Between a robot's camera housing and the tilting carrier below it we need a short stand. Put the datum where the fixing screw's axis meets the carrier's roof, x forward.

The roof is flat along x and falls 0.5° across, toward the left. It reaches 15 mm forward and ends 10.2 mm behind the screw, with free air behind that edge. The housing has a keel that runs along x, 4.4 mm wide at its front end and 4.2 at the screw. There its underside lies 9.5 mm above the roof, and it falls 0.5° toward the front. The housing's shell starts 2.6 mm higher. One 2.2 × 16 mm tapping screw comes up through the roof and bites in the keel.

The camera must not twist on that single screw when it is knocked. A blocked camera loads the stand with 0.18 N m in the nodding direction. It is seen from all sides. Indoor use, 500 a year.

One screw can clamp the stack but can't stop it from turning, so the shape has to. At the top, a slot 4.6 mm wide and 2 deep takes the keel. At the bottom, a lip 10 mm wide hangs 1.6 mm down behind the roof's edge.

The body is an ABS moulding. A foot of 24 × 20 mm, 5.5 high, steps in to a 14 mm column, and its underside follows the roof's slope so that it sits flat. The 2 mm horns beside the slot stay under the housing's shell.

A solid block would sink as it cools, so it is cored from below to walls of 1.6 mm, with a tube left round the screw to carry the clamping force straight down. A core with a level top misses the horns: with the floor under them they are solid for 3.6 mm, and can sink where it shows. So this one rises 2 mm further under each horn, wherever it lies more than 3.9 mm to the side of the screw's axis. That leaves 1.6 mm all round. The nodding load is small: on the column's section modulus of about 170 mm³, 180 N mm gives 1 MPa. Slot, core, tube and lip all open along the screw's axis, so the mould needs no slides.

CAD program (CadQuery, mm):

```python
"""Neck. z = 0 on the cradle's roof, whose draft its foot follows. Its lip keys it to the cradle, and its slot keys the camera."""

import math

import cadquery as cq

DRAFT = 0.5
PLAY = 0.1
NECK_D = 14
NECK_H = 9.5
NECK_FOOT = (24, 20)
NECK_STEP = 5.5
KEEL_W = 4.4
KEEL_IN = 2
NECK_LIP = 10.3  # from the screw to the lip that hangs behind the roof of the cradle
CAMERA_WALL = 1.6

wall, start = CAMERA_WALL, -0.5
lean = math.tan(math.radians(1))


def hull(inset):
    """The foot and the core on it, inset on every side but the bottom."""
    outline = (
        cq.Sketch()
        .rect(NECK_FOOT[0] - 2 * inset, NECK_FOOT[1] - 2 * inset)
        .vertices()
        .fillet(5 - inset)
    )
    foot = cq.Workplane("XY", origin=(0, 0, start)).placeSketch(outline).extrude(NECK_STEP + 0.5 - inset, taper=8)
    core = (
        cq.Workplane("XY", origin=(0, 0, start))
        .circle(NECK_D / 2 - inset)
        .extrude(NECK_H + 0.5 + KEEL_IN - inset, taper=1)
    )
    return foot.union(core)


# the slot's floor and sides: beside them the core rises into the horns
floor_x, floor_y = NECK_D - 2 * wall, KEEL_W + 2 * PLAY + 2 * wall
slot_floor = (
    cq.Workplane("XY", origin=(0, 0, NECK_H - wall))
    .rect(floor_x - 2 * KEEL_IN * lean, floor_y - 2 * KEEL_IN * lean)
    .workplane(offset=KEEL_IN)
    .rect(floor_x, floor_y)
    .loft()
)
slot = (
    cq.Workplane("XY")
    .box(NECK_FOOT[0], KEEL_W + 2 * PLAY, 2 * KEEL_IN, centered=(True, True, False))
    .rotate((0, 0, 0), (0, 1, 0), DRAFT)
    .translate((0, 0, NECK_H))
)

boss_h = NECK_H - wall - start
boss = (
    cq.Workplane("XY", origin=(0, 0, start))
    .circle(2.7 - boss_h * lean)
    .workplane(offset=boss_h)
    .circle(2.7)
    .loft()
)
bore = cq.Workplane("XY", origin=(0, 0, start)).circle(1.35).extrude(NECK_H + 0.5, taper=DRAFT)

above_roof = (
    cq.Workplane("XY")
    .box(2 * NECK_FOOT[0], 2 * NECK_FOOT[1], 2 * NECK_H, centered=(True, True, False))
    .rotate((0, 0, 0), (1, 0, 0), -DRAFT)
)
lip = (
    cq.Workplane("XY")
    .box(NECK_FOOT[0] / 2 - 0.2 - NECK_LIP, NECK_FOOT[1] / 2, wall + 0.3, centered=(False, True, False))
    .translate((0.2 - NECK_FOOT[0] / 2, 0, -wall))
)

result = (
    hull(0)
    .cut(hull(wall))
    .union(slot_floor)
    .cut(slot)
    .union(boss)
    .cut(bore)
    .intersect(above_roof)
    .union(lip)
)
```
